All cables of a robot track enter through one heavy-duty connector on the bed's side, and this part holds it. The bed's side beam has an outer face whose lower edge lies 150 mm above the floor; take that edge as the datum. The beam's corners are rounded to 9 mm, so the face is flat only from 9 mm above it. The connector's centre must sit 62 mm below it, level with the cable chain inside. Its flange is 140 × 43 mm, with four M4 screws at 130 × 35 mm, and its body needs an opening of 112 × 36 mm. An M6 earth terminal belongs beside it, within reach of the same cables. Allow for a pull of 300 N on the plug, straight outward. The place is indoors, near the floor, where hands and shoes touch it. One per track, 60 a year.

A flat plate is enough: S355, 6 mm thick, 190 mm wide and 142 mm high, cut by laser. Its upper 48 mm lap the beam's face and are welded there, along the top 39 mm that lie on its flat part; the rest hangs below the beam with the connector.

The pull of 300 N acts 71 mm below the flat part of the beam's face. That is 21 N m on a section of 190 × 6 mm, or about 19 MPa.

Six millimetres also give the M4 screws one and a half diameters of thread, so the connector can be changed from outside with no nuts to hold behind. The earth's M6 thread sits 44 mm above the connector's centre and 60 mm to one side, clear of the flange and still below the beam.

The corners are rounded to 10 mm and the edges tumbled, because people brush against them.

The model, in CadQuery:

```python
"""Feed plate. The origin is the connector's centre, 62 mm below the beam's lower edge, on the face that lies against the beam; y points up and z outward."""

import cadquery as cq

FEED_T = 6
FEED_PLATE = ((-190 / 2, 190 / 2), (-32, 110))
EARTH_ON_BED = (60, 44)
POWER_HOLE = (112, 36)
FEED_HOLES = (130, 35)

(left, right), (bottom, top) = FEED_PLATE

plate = (
    cq.Workplane("XY")
    .moveTo(left, bottom)
    .rect(right - left, top - bottom, centered=False)
    .extrude(FEED_T)
    .edges("|Z")
    .fillet(10)
)

power_hole = cq.Workplane("XY").rect(*POWER_HOLE).extrude(FEED_T).edges("|Z").fillet(2)

mount = (
    plate.faces(">Z")
    .workplane(origin=(0, 0, 0))
    .rarray(*FEED_HOLES, 2, 2)
    .hole(4)
    .faces(">Z")
    .workplane(origin=(0, 0, 0))
    .pushPoints([EARTH_ON_BED])
    .hole(6)
    .cut(power_hole)
)

result = mount
```
